Needed: 400 a year of a part that hangs under the deck in a robot's pedestal. It holds the cable harness just before the harness turns up into the hollow shoulder.

Datum: the shoulder axis and the deck's underside. The harness crosses along x as a flat bundle, 57 mm wide and 25 mm high. To make its bend, its top must be at least 30 mm below the deck. It is held by a tie 3.6 mm wide.

Two M5 threads open downward at x −28, y ±48 mm. Round them are screw heads 16 mm across, at (−46, ±38.6) and (−10.4, ±59.1). A tube flange 76 mm across and 6 mm thick is centred on the axis.

The harness pulls with up to 10 N in any direction. The space is closed and dry.

A hat-shaped strip spans the bundle and hangs from both threads. It is cut by laser from 2 mm DC01 steel, bent four times and zinc plated.

The screw heads set its width. At 16 mm it passes between them with about 2 mm on each side. The uprights are 70 mm apart inside, so the 57 mm bundle has room and the uprights clear the tube flange by 2 mm.

The cross-piece's upper face is 57 mm below the deck. The bundle's top is then at 32 mm, which leaves the bend its height. Two 5 mm holes, 48 mm apart, take the tie, and 5.5 mm holes in the feet take the screws.

A 10 N pull across the bundle is the worst. It puts at most 5 × 57 = 285 N mm on each upright, or 27 MPa.

The model, in CadQuery:

```python
"""Harness saddle.

The origin is on the deck's underside, midway between the two threads, at x -28 from the shoulder axis.
The strip runs along x here, which is the brief's y; the harness crosses it along y. z is up.
"""

import cadquery as cq


class SADDLE:
    t = 2
    r = 2
    w = 16
    span = 72
    h = 58
    foot = 19
    screw_y = 48
    tie_y = 24


class STRAP:
    hole = 5        # cable ties' holes


CLEAR = {3: 3.4, 4: 4.5, 5: 5.5, 6: 6.6, 8: 9, 10: 11}

END = SADDLE.span / 2 + SADDLE.foot
INNER = (SADDLE.span - SADDLE.t) / 2
OUTER = (SADDLE.span + SADDLE.t) / 2
FLOOR = -SADDLE.h + SADDLE.t / 2

SADDLE_LINE = [(-END, 0), (-INNER, 0), (-INNER, FLOOR), (INNER, FLOOR), (INNER, 0), (END, 0),
               (END, -SADDLE.t), (OUTER, -SADDLE.t), (OUTER, FLOOR - SADDLE.t),
               (-OUTER, FLOOR - SADDLE.t), (-OUTER, -SADDLE.t), (-END, -SADDLE.t)]
SADDLE_TIES = [(side * SADDLE.tie_y, 0) for side in (1, -1)]

saddle = cq.Workplane("XZ").polyline(SADDLE_LINE).close().extrude(SADDLE.w / 2, both=True)

# insides of the four bends, then their outsides
saddle = (
    saddle.edges("|Y")
    .filter(lambda e: abs(e.Center().x) < OUTER + 1 and -SADDLE.h < e.Center().z < -SADDLE.t / 2)
    .fillet(SADDLE.r)
)
saddle = (
    saddle.edges("|Y and (<Z or >Z)")
    .filter(lambda e: abs(e.Center().x) < OUTER + 1)
    .fillet(SADDLE.r + SADDLE.t)
)

saddle = (
    saddle.copyWorkplane(cq.Workplane("XY"))
    .pushPoints([(-SADDLE.screw_y, 0), (SADDLE.screw_y, 0)])
    .hole(CLEAR[5])
    .pushPoints(SADDLE_TIES)
    .hole(STRAP.hole)
)

result = saddle
```
